Motors are shipped and stored with the encoder socket open, and dust or a knock could spoil its pins. A cap is needed that a fitter pulls off by hand, without tools, and can push on again.

- Datum: top of the socket's flange, z = 0, z outward.
- The socket's shroud is 16.5 x 17 mm with 2.2 mm corner radii, and 7 mm high. Its sides lean in by 0.6°.
- Two opposite corners of the shroud are notched for screw heads, 1.7 mm high, which must be covered too.
- The flange below is 18 x 19.5 mm.
- The cap must stay on upside down and when shaken in transport.
- No more than 12 mm high.
- 30,000 a year.

The cap has to grip without a latch, so it is moulded in TPE and made slightly too small. Its cavity is 16.1 x 16.6 mm at the mouth, 0.4 mm less than the shroud each way, and stretches over it. The cavity is a plain rectangle, so it also covers the notched corners and their screws.

It is 7 mm deep: the roof meets the shroud as the edge meets the flange. The roof is 1.5 mm thick and the sides about 1.7 mm, soft enough to stretch by hand.

A rim, 0.5 mm proud and 3.5 mm high, runs round the foot. It gives fingers an edge to pull on and stiffens the mouth. The rim is 20.5 x 21 mm and overhangs the flange all round. Soft material and draft let the cap leave its mould without slides.

The model, in CadQuery:

```python
"""Socket cap."""

import cadquery as cq

PIN_DRAFT = 0.6
JACK_FLANGE_T = 1.5
JACK_SHROUD = (16.5, 17)
JACK_H = 8.5
DUST_CAP, DUST_CAP_H, DUST_CAP_R, DUST_CAP_RIM, DUST_CAP_RIM_H = (19.5, 20), 8.5, 4, 0.5, 3.5
DUST_CAP_GRIP = 0.4


def rounded_rect(width, height, radius):
    return cq.Sketch().rect(width, height).vertices().fillet(radius)


cap = (
    cq.Workplane("XY")
    .placeSketch(rounded_rect(*DUST_CAP, DUST_CAP_R))
    .extrude(DUST_CAP_H, taper=1.5)
    .faces(">Z")
    .edges()
    .fillet(1.8)
)
rim = (
    cq.Workplane("XY")
    .placeSketch(
        rounded_rect(DUST_CAP[0] + 2 * DUST_CAP_RIM, DUST_CAP[1] + 2 * DUST_CAP_RIM, DUST_CAP_R + DUST_CAP_RIM)
    )
    .extrude(DUST_CAP_RIM_H, taper=1.5)
    .faces(">Z")
    .edges()
    .fillet(DUST_CAP_RIM - 0.1)
)
cavity = (
    cq.Workplane("XY")
    .placeSketch(rounded_rect(JACK_SHROUD[0] - DUST_CAP_GRIP, JACK_SHROUD[1] - DUST_CAP_GRIP, 2))
    .extrude(JACK_H - JACK_FLANGE_T, taper=PIN_DRAFT)
)

result = cap.union(rim).cut(cavity)
```
